The air valves of a glue dispenser sit in a sheet steel box on the side of the machine. The box is plumbed through its open back, which then has to be closed. Fitters open it again for repairs, with one hand tool and no access to the inside.

- The box is 95 mm wide, 220 mm high and 80 mm deep, of 1.5 mm sheet. Its walls end 79.7 mm from the front face.
- Its top and bottom walls each have two 3.4 mm holes for M3 screws, 32 mm to either side of the middle and 71 mm from the front face.
- Tubes inside come to within 6 mm of the opening, but stay away from the top and bottom walls there.
- Indoors; oil mist and glue on hands.
- No load beyond handling.
- 300 a year.

Screws come in through the box's top and bottom walls, so the lid needs threads just behind them. Two bent legs provide these. The lid is one piece of 1.5 mm DC01 steel, laser cut, bent and powder coated.

The flat face is 95 mm wide and covers the side walls' ends. The legs lie right against the inside of the top and bottom walls, and give a little as they go in. They are 87 mm wide, which leaves 2.5 mm to each side wall. At 17 mm overall they reach 6.5 mm past the screw line.

Each leg has two 4.2 mm holes for M3 self-clinching nuts, because 1.5 mm of sheet holds only three turns of M3 thread. The nuts stay with the lid, and the fitter needs only a key from outside. The face itself is plain and carries no air part, so it comes away without pulling on a tube.

The model, in FreeCAD:

```python
"""Air box back."""

import math

import FreeCAD as App
import Part
from FreeCAD import Vector

BOTH = (-1, 1)


def pair(half, about=0):
    return (about - half, about + half)


CLINCH_HOLE = 4.2  # for M3 self-clinching nuts and standoffs
SHEET = 1.5
AIR_SIZE = (95, 80, 220)
AIR_LID_X, AIR_LID_Y = pair(32), 71


def flange(x, y, z, side, high, t):
    """A leg bent up from a sheet's edge at a radius of t, from -x to x. y, z: where the bend begins, on the outer face;
    side: the end of the sheet, -1 or 1; high: the leg's outside height."""

    def point(out, up):
        return Vector(-x, y - up, side * (z + out))

    def bend(r):
        c = r * math.sqrt(0.5)
        return Part.Arc(point(0, 2 * t - r), point(c, 2 * t - c), point(r, 2 * t)).toShape()

    leg = Part.makePolygon([point(2 * t, 2 * t), point(2 * t, high), point(t, high), point(t, 2 * t)])
    root = Part.makeLine(point(0, t), point(0, 0))
    profile = Part.Wire([bend(2 * t), *leg.Edges, bend(t), root])
    return Part.Face(profile).extrude(Vector(2 * x, 0, 0))


def make_air_box_back():
    """A plain lid"""
    wide, deep, high = AIR_SIZE
    x, z = wide / 2 - 4, high / 2 - 3 * SHEET
    back = Part.makeBox(wide, SHEET, 2 * z, Vector(-wide / 2, deep, -z))
    flanges = [flange(x, deep + SHEET, z, side, 17, SHEET) for side in BOTH]
    back = back.multiFuse(flanges).removeSplitter()
    holes = [
        Part.makeCylinder(CLINCH_HOLE / 2, SHEET, Vector(lid_x, AIR_LID_Y, side * (high / 2 - SHEET)), Vector(0, 0, -side))
        for side in BOTH
        for lid_x in AIR_LID_X
    ]
    return back.cut(holes)


result = make_air_box_back()
Part.show(result)
```
